The shell of a mower floats on four spring posts. This part tops each spring and joins it to the ball on which the shell sits.
- Spring: 2 mm wire, 16 mm outside, 12 mm bore, rising 4.4 mm a turn. It bends up to 10 degrees and must not come off when the mower is carried by its shell, with 52 N on one post.
- Ball stud: thread-forming M6, 12 mm long, with a 10 mm hexagon that bears on the face away from the spring.
- A rubber bellows round the spring, 1.6 mm thick at its neck, has to grip this part's edge and keep dirt out.
- On the rear posts a fixed flange edge stands 16.8 mm from the post's axis, and the part rises past it.
- Damp, shaded, down to light frost.
- 120,000 a year.

The spring pushes, bends and sometimes pulls, so pressing it on isn't enough. I give the part a spigot that the spring screws onto. Its root is 12.4 mm across for a 12 mm bore and grips the end coil; above that it is slimmer, so the spring can bend.

Two lugs stand on opposite sides, one 2.2 mm higher than the other. That is half a turn's rise, so both catch the same wire. With 52 N each lug carries 26 N on a root of 3.2 x 1.9 mm: about 4 MPa in shear and, at a lever of 0.8 mm, 11 in bending, which glass-filled nylon takes easily.

The flange is 24 mm across and 4 mm thick. With the bellows over its edge it reaches 13.6 mm from the axis, which leaves 3.2 mm to the fixed flange while the post stands upright. A hole right through, tapering from 5.1 to 4.8 mm, takes the stud's thread.

The flange is closed but for the stud's hole. Two windows in it would let the mould reach the undersides of the lugs without slides, but they would let dirt in past the bellows: each would leave an opening of about 2.8 x 4 mm in the face away from the spring, between the stud's hexagon and the gripped edge. So the tool has two slides, which part sideways, across the line through the lugs, and form the spigot and the lugs. They make the tool dearer, which is worth it at 120,000 a year.

The flange widens slightly toward the spring, so that it leaves the other half of the mould and the slides put no seam on the edge that the bellows grips.

The part in FreeCAD (millimetres):

```python
"""Post head, drawn upside down: z = 0 is its upper face, on which the stud's hexagon bears, and the spigot points up."""

from math import radians, tan

import FreeCAD as App
import Part
from FreeCAD import Vector

PILOT = {2.2: 1.7, 2.9: 2.3, 3.5: 2.8, 4.2: 3.3, 4.8: 3.8, 6.3: 4.8}  # cored holes for thread-forming screws


def pin(d, root, tip, draft=0.6):
    """A round boss or cored hole, d across at its tip and wider toward its root."""
    way = Vector(0, 0, 1 if root > tip else -1)
    length = abs(root - tip)
    return Part.makeCone(d / 2, d / 2 + length * tan(radians(draft)), length, Vector(0, 0, tip), way)


def turned(profile):
    """The (r, z) profile revolved about z."""
    points = [Vector(r, 0, z) for r, z in profile]
    face = Part.Face(Part.makePolygon(points + points[:1]))
    return face.revolve(Vector(0, 0, 0), Vector(0, 0, 1), 360)


SEAT_T = 4
SPIGOT_H = 9
POST_SPRING = (16, 2, 26)
HEAD_D = 24  # narrow enough for a rear post to rise past the fixed flange
SPRING_GRIP = 0.4  # each end coil is wound onto a spigot so much wider than its bore
SPRING_LUGS, SPRING_LUG = ((0, 3.2), (180, 5.4)), (7.4, 3.2, 1.9)  # and under two lugs: angle and height; reach, width and thickness


def spring_lugs():
    """Two slides of the tool, which part along y, form their undersides, so the flange needs no windows."""
    reach, width, thickness = SPRING_LUG
    return [
        Part.makeBox(reach - 4.5, width, thickness, Vector(4.5, -width / 2, z)).rotated(Vector(0, 0, 0), Vector(0, 0, 1), a)
        for a, z in SPRING_LUGS
    ]


d = HEAD_D

r = POST_SPRING[0] / 2 - POST_SPRING[1]
part = pin(d, SEAT_T, 0, 1)  # wider toward the spring, to leave the mould half under the slides
spigot = turned([(0, 1), (r + SPRING_GRIP / 2, 1), (r + SPRING_GRIP / 2, SEAT_T + 2), (r - 0.05, SEAT_T + 3), (r - 0.15, SEAT_T + SPIGOT_H - 1.5), (r - 1, SEAT_T + SPIGOT_H), (0, SEAT_T + SPIGOT_H)])
lugs = [lug.translated(Vector(0, 0, SEAT_T)) for lug in spring_lugs()]
part = part.multiFuse([spigot] + lugs).removeSplitter()
part = part.cut(pin(PILOT[6.3], 0, SEAT_T + SPIGOT_H))

result = part
Part.show(result)
```
